The piece closes the underside of a drone's hollow front arm and carries a landing leg that folds inward by 90°. Datum: x from the arm's hinge axis, z = 0 at the arm's underside, z up, in mm.

- The arm's channel is 11.4 wide inside at x = 12 and 13.8 from x = 50. It ends in a round recess, 19.4 across and 2.8 deep, about x = 111.
- Screw bosses end at z = 2.5, at x 18, 56 and 96, for 1.7 mm screws. Two M2 motor screws at x 107.8, y ±3.2 pass through the recess's floor. Two more, at x 114.2, y ±3.2, are already in place; their heads, 4 across, hang from that floor down to z = 1.2 and must stay clear.
- The leg is 11 wide and 6.9 thick. It turns on a 2 mm pin at x 114.9, z −3.8. Two 2.5 mm balls in it, 5.7 from the pin, press outward with 10 N to hold it up or down.
- A lamp lens, 6 x 3.2, shows at x = 72.
- Worst landing: the whole 4.9 N on one foot.
- Folded, the arm passes over a body part at z = −12.6.
- 120,000 a year.

Balls that click against its cheeks and a pressed-in pin ask for a hard, stiff plastic, so I choose PA6-GF30, injection moulded. The plate is 1.1 mm thick with cups for the screw heads.

Two cheeks, 1.85 mm thick and about 11.3 mm apart, leave the leg 0.15 mm on each side. They end at z = −11.5, which is 1.1 mm clear of the body when folded. The pin holes are 1.95 mm, to grip a 2 mm pin, and the mould forms them with two slides.

Grooves in both cheeks catch the balls with the leg standing and folded. The standing pair is flared at the lower edge, so the leg can be pushed in with its balls in place.

Landing load goes from the leg's top into the plate. A rib behind that spot passes it on to the floor of the recess, so the thin plate does not bend. The two motor screws clamp the cover between the cheeks. A small bar, 15 mm inboard of the pin, stops the folded leg.

The model, in CadQuery:

```python
"""Front arm cover."""

import math
import cadquery as cq

SIDES = (1, -1)
ARM_WALL = 1.3
DRAFT = 0.6
CLEAR = 1.9
BORE = 3.6
FRONT = dict(length=111, root=6.6, half=8.2, screws=(18, 56, 96))
TAPER_END = 50
ROOT_END = 11.5
FOOT_HEAD = 1.8
POD = 22
POD_RECESS = 2.8
LAMP_BACK = 39
LEG_U = 3.9
LEG_Z = -3.8
LEG_T = 6.9
CLEVIS_L = 26
CLEVIS_H = 11.5
BALL, BALL_AT, CLEVIS_GAP, CHEEK, GROOVE = 2.5, (0.9, -5.6), 5.7, 1.85, 0.45
BALL_V = CLEVIS_GAP + GROOVE - BALL / 2
PIN_HOLE = 1.95
MOTOR_PCD = 9


def rect(x0, x1, y0, y1):
    return [(x0, y0), (x1, y0), (x1, y1), (x0, y1)]


def centred(w, h, x=0, y=0):
    return rect(x - w / 2, x + w / 2, y - h / 2, y + h / 2)


def inset(points, d):
    """The polygon moved inward by d, with mitred corners."""
    way = math.copysign(1, sum(a[0] * b[1] - a[1] * b[0] for a, b in zip(points, points[1:] + points[:1])))
    out = []
    for a, b, c in zip(points[-1:] + points[:-1], points, points[1:] + points[:1]):
        m, n = (cq.Vector(p[1] - q[1], q[0] - p[0]).normalized() * way for p, q in ((a, b), (b, c)))
        out.append((cq.Vector(*b) + (m + n) * (d / (1 + m.dot(n)))).toTuple()[:2])
    return out


def pad(points, z0, z1, draft=DRAFT):
    """Extrudes the outline from z0 to z1; it narrows by the draft on the way."""
    d = abs(z1 - z0) * math.tan(math.radians(draft))
    return (
        cq.Workplane(origin=(0, 0, z0))
        .polyline(points).close()
        .workplane(offset=z1 - z0)
        .polyline(inset(points, d)).close()
        .loft(ruled=True)
    )


def rounds(places, d, z0, z1, draft=DRAFT):
    """Bosses or cored holes, d across at z0 and narrowing by the draft toward z1."""
    h = abs(z1 - z0)
    cone = cq.Solid.makeCone(
        d / 2, d / 2 - h * math.tan(math.radians(draft)), h,
        cq.Vector(0, 0, 0), cq.Vector(0, 0, z1 - z0),
    )
    return cq.Workplane(origin=(0, 0, z0)).pushPoints(places).eachpoint(lambda loc: cone.moved(loc), True)


def holes(places, d, z0, z1):
    return cq.Workplane(origin=(0, 0, z0)).pushPoints(places).circle(d / 2).extrude(z1 - z0)


def half_width(arm, u):
    return arm["root"] + (arm["half"] - arm["root"]) * min(u / TAPER_END, 1)


def arm_plan(arm, d, start, end):
    half = [(u, half_width(arm, u) - d) for u in (start, TAPER_END, end)]
    return [(u, -v) for u, v in half] + half[::-1]


def cover_plate(arm):
    """The plate that closes an arm from below, with cups for its screws and the lamp's window"""
    screws = [(u, 0) for u in arm["screws"]]
    foot = [
        (arm["length"] + MOTOR_PCD / 2 * math.cos(math.radians(a)), MOTOR_PCD / 2 * math.sin(math.radians(a)))
        for a in (135, 225)
    ]
    window = (
        cq.Workplane(origin=(arm["length"] - LAMP_BACK, 0, 0))
        .rect(6.2, 3.4).extrude(1.1)
        .edges("|Z").fillet(1)
    )
    return (
        pad(arm_plan(arm, ARM_WALL + 0.1, ROOT_END + 0.3, arm["length"]), 0, 1.1)
        .union(rounds([(arm["length"], 0)], POD - 2.8, 0, 1.1))
        .union(rounds(screws, 5.5, 1.1, 2.5))
        .cut(rounds(screws, BORE - 0.1, 0, 1.5))
        .cut(holes(screws, CLEAR, 0, 2.5))
        .union(rounds(foot, 6.6, 1.1, POD_RECESS))
        .cut(rounds(foot, 4.3, 0, FOOT_HEAD))
        .cut(holes(foot, 2.2, 0, POD_RECESS))
        .cut(window)
    )


def make_front_arm_cover():
    u = FRONT["length"] + LEG_U
    side_view = (
        cq.Workplane("XZ")
        .polyline([(u - CLEVIS_L - 1.5, 5), (u - CLEVIS_L, -CLEVIS_H), (u + LEG_T / 2, -CLEVIS_H), (u + LEG_T / 2 + 0.4, 5)])
        .close()
        .extrude(9, both=True)
        .edges("|Y").fillet(3)
    )
    cheeks = (
        pad(centred(60, 2 * (CLEVIS_GAP + CHEEK), u), 0, -CLEVIS_H)
        .cut(pad(centred(62, 2 * CLEVIS_GAP - 0.18, u), 0, -CLEVIS_H, -DRAFT))
        .intersect(side_view)
    )
    standing, folded = ([(u + a, s * (BALL_V - 0.02)) for s in SIDES] for a in BALL_AT)
    pin = cq.Workplane("XZ", origin=(u, 0, LEG_Z)).circle(PIN_HOLE / 2).extrude(9, both=True)
    return (
        cheeks
        .union(cover_plate(FRONT))
        .union(pad(rect(u + 1.7, u + 3.9, -5, 5), 1.1, POD_RECESS))  # passes the heel's thrust on to the pod's floor
        .union(pad(centred(1.2, 5, u - 15, 0), 0, LEG_Z + 3.2))  # the folded leg rests on it
        .cut(rounds(folded, BALL, LEG_Z + 1.5, -CLEVIS_H, -DRAFT))  # grooves for the balls; the flare leads them in
        .cut(rounds(standing, BALL, LEG_Z + BALL_AT[1] + 2, -CLEVIS_H, -DRAFT))
        .cut(rounds(standing, BALL + 1.4, -CLEVIS_H, 1.3 - CLEVIS_H, 30))
        .cut(pin)
    )


result = make_front_arm_cover()
```
